- Holds a drone's folded arm beside the body during road transport; the arm snaps in and is pulled out by hand.
- Datum: the axis of the folded arm, a level carbon tube of 40 mm diameter.
- Mounting face: the upright side of an aluminium rail, 79.9 mm inboard of the axis. The rail is 56 mm tall and falls toward the hinge by 13.6°; at the clip its middle lies 22.8 mm above the axis. Its side has pockets 5 mm deep. Two M4 threads, level and 33 mm apart, sit in the 8 mm ribs between them.
- A second 40 mm tube runs parallel, 62 mm above the first, and must stay free. It needs holding too, with all heights reversed.
- A plastic tank lies on top of the rail and overhangs it, to about 40 mm inboard of both tubes' axes. Its lower edge is rounded to 8 mm.
- The arm enters from outboard, swinging about a hinge 97 mm along the tube. A lock nut slides on the tube; freed for folding, it ends 83 to 85 mm from the hinge.
- Load: 2.5 kg of arm, centred 0.46 m from the hinge, at 0.5 g sideways. That is about 60 N outward at the clip.
- The hand pulls near the motor, 0.5 m from the hinge.
- Sun, dust, chemicals; 2,000 a year.

The clip must flex thousands of times without marking carbon, so it is moulded in hard polyurethane, 74 Shore D.

A C-shaped ring, 24 mm wide with an 8 mm wall, wraps the tube and opens outboard. Its mouth is 32 mm, so each jaw springs about 4 mm to pass the 40 mm tube. I expect it to hold about 120 N, twice the load; this is to be tested. At the motor that is only 120 × 97 / 500 = 23 N, an easy pull. Flared lips guide the tube in. The ring begins 97 − 12 = 85 mm from the hinge, so the freed lock nut has only 0 to 2 mm to spare; left further out, it meets the ring and must be slid back toward the hinge before the arm snaps in.

Two 4.5 mm struts, nearly parallel, join the ring to a foot on the rail. They slope by only about 18°, so a sideways pull loads them mainly along their length. Two M4 screws, 33 mm apart along the rail, hold the foot. Turned over for the second tube, the clip has one strut that passes under the tank's rounded edge with only about 1 mm to spare; this is to be checked on moulded tanks.

The mould parts in the clip's middle plane, and the section tapers slightly toward both faces. No slides are needed, and the screw holes are drilled afterwards.

The model, in build123d:

```python
"""Arm clip. Polyurethane of 74 Shore D. It holds a folded arm with about 120 N, twice what 0.5 g sideways asks; origin on the folded tube's axis."""

import math
from collections import namedtuple
from build123d import *

ARM_ANGLE = 38
ARM_ROOT = (167, 157)  # where an arm's axis leaves the body
FRONT_Z, REAR_Z = 360, 422  # arm axes; the step lets the folded arms pass each other
TUBE_D = 40
BULKHEAD_Y = 128
SLOPE = (REAR_Z - FRONT_Z) / (2 * BULKHEAD_Y)
RAIL_Z = (FRONT_Z + REAR_Z) / 2
RAIL_X = 116
RAIL_W = 12
CLIP_Y, CLIP_W, CLIP_WALL, CLIP_STRUT, CLIP_SCREW = 34, 24, 8, 4.5, 16.5
PIVOT = (-9, -26)  # hinge pin in the arm's frame
PITCH = {3: 0.5, 4: 0.7, 5: 0.8, 6: 1, 8: 1.25}
CLEAR = {3: 3.4, 4: 4.5, 5: 5.5, 6: 6.6}
Bore = namedtuple("Bore", "at along d depth kind", defaults=("drill",))  # kind: drill, ream, tap (through) or blind (tapped)


def sin(angle):
    return math.sin(math.radians(angle))


def cos(angle):
    return math.cos(math.radians(angle))


def closed(half):
    """The whole outline from its right half."""
    return [*half, *[(-p[0], *p[1:]) for p in half[::-1] if p[0]]]


def outline(points, plane=Plane.XY, r=0):
    face = Face(Wire.make_polygon([plane.from_local_coords(tuple(p)) for p in points]))
    face = face if face.normal_at().dot(plane.z_dir) > 0 else -face
    return face.fillet_2d(r, face.vertices()) if r else face


def turned(profile, at=Location()):
    """A body of revolution from (radius, height) points."""
    return Solid.revolve(outline(profile, Plane.XZ), 360, Axis.Z).moved(at)


def drill(holes):
    """Cuts the holes, each with its drill's point; a blind thread has three more pitches of core hole."""
    for h in holes:
        r, core = h.d / 2, (h.d - PITCH[h.d]) / 2 if h.kind == "blind" else h.d / 2
        floor = h.depth + 3 * PITCH[h.d] if h.kind == "blind" else h.depth
        steps = [(r, h.depth), (core, h.depth)] if h.kind == "blind" else []
        add(turned([(0, -1), (r, -1), *steps, (core, floor), (0, floor + 0.6 * core)], Plane(h.at, z_dir=h.along).location), mode=Mode.SUBTRACT)


def in_plan(x, y):
    """Where a point of the front right arm's frame lies in the body."""
    return (ARM_ROOT[0] + x * cos(ARM_ANGLE) - y * sin(ARM_ANGLE), ARM_ROOT[1] + x * sin(ARM_ANGLE) + y * cos(ARM_ANGLE))


HINGE = in_plan(*PIVOT)
SIDE = Plane.YZ  # sketches seen from the right: (y, z)
FRONT = Plane.XZ  # sketches seen from behind: (x, z)


def rail_level(y):
    """Height of the rail's middle over its origin."""
    return -SLOPE * max(-BULKHEAD_Y, min(BULKHEAD_Y, y))


CLIP_REACH = HINGE[0] - PIVOT[1] - RAIL_X - RAIL_W / 2  # from the rail to the folded tube's axis
CLIP_RISE = RAIL_Z + rail_level(CLIP_Y) - FRONT_Z
CLIP_FOOT, CLIP_JAW, CLIP_LIP = 4.5, 57, (35, 10, 5)  # the lips: flare, length, and the level end beyond it
CLIP_HOLES = [Bore((CLIP_FOOT - CLIP_REACH, y, CLIP_RISE), (-1, 0, 0), CLEAR[4], CLIP_FOOT) for y in (-CLIP_SCREW, CLIP_SCREW)]


def clip_section(inset):
    """Ring, flared lips and two struts; inset gives the draft."""
    r, w = TUBE_D / 2, CLIP_WALL - 2 * inset
    with BuildSketch() as section:
        Circle(r + CLIP_WALL - inset)
        add(outline([(0, 0), (40 * cos(CLIP_JAW), -40 * sin(CLIP_JAW)), (40, 0), (40 * cos(CLIP_JAW), 40 * sin(CLIP_JAW))]), mode=Mode.SUBTRACT)
        for way in (1, -1):
            jaw = Vector(cos(CLIP_JAW), way * sin(CLIP_JAW)) * (r + CLIP_WALL / 2)
            flare, length, end = CLIP_LIP
            knee = jaw + Vector(cos(flare), way * sin(flare)) * length
            with Locations(Location((jaw + knee) / 2, way * flare)):
                SlotCenterToCenter(length, w)
            with Locations(knee + (end / 2, 0)):
                SlotCenterToCenter(end, w)
        for foot, ring in ((CLIP_RISE + 12, 138), (CLIP_RISE - 12, 198)):
            a, b = Vector(CLIP_STRUT / 2 - CLIP_REACH + 0.6, foot), Vector(cos(ring), sin(ring)) * (r + CLIP_WALL / 2)
            with Locations(Location((a + b) / 2, math.degrees(math.atan2(b.Y - a.Y, b.X - a.X)))):
                SlotCenterToCenter((b - a).length, CLIP_STRUT - 2 * inset)
        Circle(r + inset, mode=Mode.SUBTRACT)
    return section.sketch.face()


drilled = True

foot = CLIP_SCREW + 6
with BuildPart() as part:
    for way in (1, -1):
        loft([clip_section(0).moved(FRONT.location), clip_section(0.2).moved(FRONT.offset(way * CLIP_W / 2).location)], ruled=True)
    plan = [(-CLIP_REACH, 0), (0.2 - CLIP_REACH, foot), (CLIP_FOOT - 0.1 - CLIP_REACH, foot), (CLIP_FOOT + 0.1 - CLIP_REACH, 0)]
    plan += [(x, -y) for x, y in plan[2:0:-1]]
    side = closed([(foot + 1, CLIP_RISE - 17), (foot + 1, CLIP_RISE + 15)])
    side = [(0, CLIP_RISE - 19), *side[:2], (0, CLIP_RISE + 17), *side[2:]]
    add(Solid.extrude(outline(plan), (0, 0, 2 * CLIP_RISE)) & Solid.extrude(outline(side, SIDE), (-2 * CLIP_REACH, 0, 0)))
    drill(CLIP_HOLES if drilled else [])

result = part.part
```
